This is the right side of a light-tight gel cabinet, 500 a year: it edges the door opening, bears half the 142 N cabinet in a lift and takes about 30 N from the latch. From the foot of its outer face at mid-depth, the back ends 141.5 mm behind, the latch cam closes 140 mm ahead and 214.5 mm up, and the door's foam starts 151 mm ahead, needing 1.6 mm of squeeze 20.25 mm inboard. Rails fill heights 0 to 28 and 403 to 431 mm, ending 18 mm inboard; a header, 159.5 mm ahead, slopes back 20° from 443 to 483 mm; a 150 x 113 mm flap sits 54 mm up, with 1 mm round it and 2 mm below; and M4 screws enter at heights 11 mm (±110, settling by 2 mm), 356 mm (45 ahead, 35 behind) and 471 mm (50 ahead, 40 behind).

Side, door stile and sealing lip are folded from one sheet, so the front corner has no seam to leak light. It is 1.5 mm steel, laser cut and bent twice, then powder coated after welding and sprayed matt black inside.

The stile's back lies 140 mm ahead of mid-depth, where the cam bears on it. From its face the lip runs 11.1 mm forward: 9.5 mm to reach the foam and 1.6 mm to squeeze it. The lip also stiffens the stile against the cam's pull.

Lip and stile are cut back at both rail heights, so that the rails can be butted in and welded. Above 431 mm the side runs on forward as a cheek with the header's slope, and closes the header's end.

The flap's opening is 152 x 116 mm. Roof and shelf screws have 4.5 mm holes. The lowest two have upright slots 8 mm long, in which an M4 screw can shift 2 mm either way, so the cabinet can settle before they are tightened.

The part in build123d (millimetres):

```python
"""Right wall. The origin is at the middle of the cabinet's foot: the brief's datum is at (178, 0, 0), and ahead is -Y."""

from itertools import pairwise
from math import radians, tan
from build123d import *

T = 1.5
M3_CLEAR = 3.4
M4_CLEAR = 4.5
W, D, H = 356, 283, 483
SHELL_Z = 65
TOP, FRONT, BACK = SHELL_Z + H, -D / 2, D / 2
OPENING_W, RAIL_H = 314, 28
HEAD_H = 52
HEAD_SLOPE_H = 40
HEAD_ANGLE = 20
HEAD_BACK = HEAD_SLOPE_H * tan(radians(HEAD_ANGLE))
DOOR_D = 16
DOOR_GAP = 1
DOOR_Y = FRONT - DOOR_GAP - DOOR_D
HEAD_Y = DOOR_Y - 1
SEAL_T = 6
DOOR_SQUEEZE = 1.6
LIP = FRONT - DOOR_Y - T - SEAL_T + DOOR_SQUEEZE
HINGE_Z = (144, 430)
HINGE_R = 4.5
HINGE_HOLE_Y = {-1: -8, 1: 9}
HINGE_HOLE_Z = 7
FLAP_W, FLAP_H, FLAP_GAP, HEEL_GAP, VIEWER_Z, SIDE_DOOR_Z = 150, 113, 1, 2, 311, 119
PLATE_Z = 408
CASE_SLOT = 8
X, Y, Z = Vector(1, 0, 0), Vector(0, 1, 0), Vector(0, 0, 1)
SIDES = (-1, 1)


def at(point, out):
    """A place on a face: z points out of it and x lies level."""
    return Location(Plane(point, x_dir=Z.cross(out) if abs(out.Z) < 1 else X, z_dir=out))


CASE_SCREWS = [at((s * W / 2, y, 76), s * X) for s in SIDES for y in (-110, 110)]
SHELL = Pos(0, 0, SHELL_Z)
HATCHES = [at((0, DOOR_Y, VIEWER_Z), -Y), *[at((s * W / 2, 0, SIDE_DOOR_Z), s * X) for s in SIDES]]
HINGES = [Pos(-W / 2 - HINGE_R, FRONT - DOOR_GAP / 2, z) for z in HINGE_Z]
LEAF_SCREWS = {side: [at((0, HINGE_HOLE_Y[side], s * HINGE_HOLE_Z), -X) for s in SIDES] for side in SIDES}
DOOR_SCREWS, JAMB_SCREWS = ([h * p for h in HINGES for p in LEAF_SCREWS[side]] for side in SIDES)
ROOF_SCREWS = [at((s * W / 2, y, TOP - 12), s * X) for s in SIDES for y in (-50, 40)]
WALL_EARTH = at((-W / 2, 60, 385), X)
PLATE_SCREWS = [at((s * W / 2, y, PLATE_Z + 13), s * X) for s in SIDES for y in (-45, 35)]


def block(x, y, z, mode=Mode.ADD):
    """A box between two x, two y and two z; a single number is a size about the middle."""
    spans = [s if isinstance(s, tuple) else (-s / 2, s / 2) for s in (x, y, z)]
    with Locations(tuple(sum(s) / 2 for s in spans)):
        Box(*[abs(b - a) for a, b in spans], mode=mode)


def pierce(places, size, origin=Pos(), depth=7):
    """A hole (size is a diameter) or a window through the sheet at each place."""
    with Locations(*[origin.inverse() * p for p in places]):
        if isinstance(size, tuple):
            Box(*size, 2 * depth, mode=Mode.SUBTRACT)
        else:
            Hole(size / 2, depth)


def pierce_hatches(hatches, origin):
    pierce([h * Pos(0, (FLAP_H + FLAP_GAP - HEEL_GAP) / 2) for h in hatches], (FLAP_W + 2 * FLAP_GAP, FLAP_H + FLAP_GAP + HEEL_GAP), origin)


def folded(corners, width, plane, t=T):
    """A strip of sheet that is bent at each corner; its metal lies to the left of them."""
    face = [Vector(c) for c in corners]
    lefts = [Z.cross(b - a).normalized() for a, b in pairwise(face)]
    back = [p + (m + n) * t / (1 + m.dot(n)) for p, m, n in zip(face, lefts[:1] + lefts, lefts + lefts[-1:])]
    radii = [2 * t if m.cross(n).Z > 0 else t for m, n in pairwise(lefts)]
    with BuildPart() as strip:
        with BuildSketch(plane):
            Polygon(*face, *back[::-1], align=None)
            for a, b, radius in zip(face[1:], back[1:], radii):
                fillet(vertices().sort_by_distance(a)[0], radius)
                fillet(vertices().sort_by_distance(b)[0], 3 * t - radius)
        extrude(amount=width / 2, both=True)
    return strip.part


s = 1

jamb, stile_h, wall_y = OPENING_W / 2 + T, H - HEAD_H, FRONT + 2 * T
with BuildPart() as p:
    add(folded([(s * jamb, FRONT - LIP), (s * jamb, FRONT), (s * W / 2, FRONT), (s * W / 2, BACK)][::s], H, Plane.XY.offset(H / 2)))
    for ends in ((0, RAIL_H), (stile_h - RAIL_H, stile_h)):  # room for the rails
        block(OPENING_W + 4 * T, (HEAD_Y, wall_y), ends, Mode.SUBTRACT)
    block(W, (HEAD_Y, wall_y + T), (stile_h, H), Mode.SUBTRACT)
    with BuildSketch(Plane.YZ.offset(s * W / 2)):  # cheek of the header
        Polygon((HEAD_Y, stile_h + T), (0, stile_h + T), (0, H), (HEAD_Y + HEAD_BACK, H), (HEAD_Y, H - HEAD_SLOPE_H), align=None)
    extrude(amount=T, dir=-s * X)
    pierce_hatches(HATCHES[1:], SHELL)
    with BuildSketch(*[Plane(SHELL.inverse() * screw) for screw in CASE_SCREWS]):  # the cabinet settles on its seal before it is screwed fast
        SlotOverall(CASE_SLOT, M4_CLEAR, rotation=90)
    extrude(amount=-T, mode=Mode.SUBTRACT)
    pierce(ROOF_SCREWS + PLATE_SCREWS, M4_CLEAR, SHELL)
    pierce(JAMB_SCREWS, M3_CLEAR, SHELL)
    pierce([WALL_EARTH], 4, SHELL)

result = p.part
```
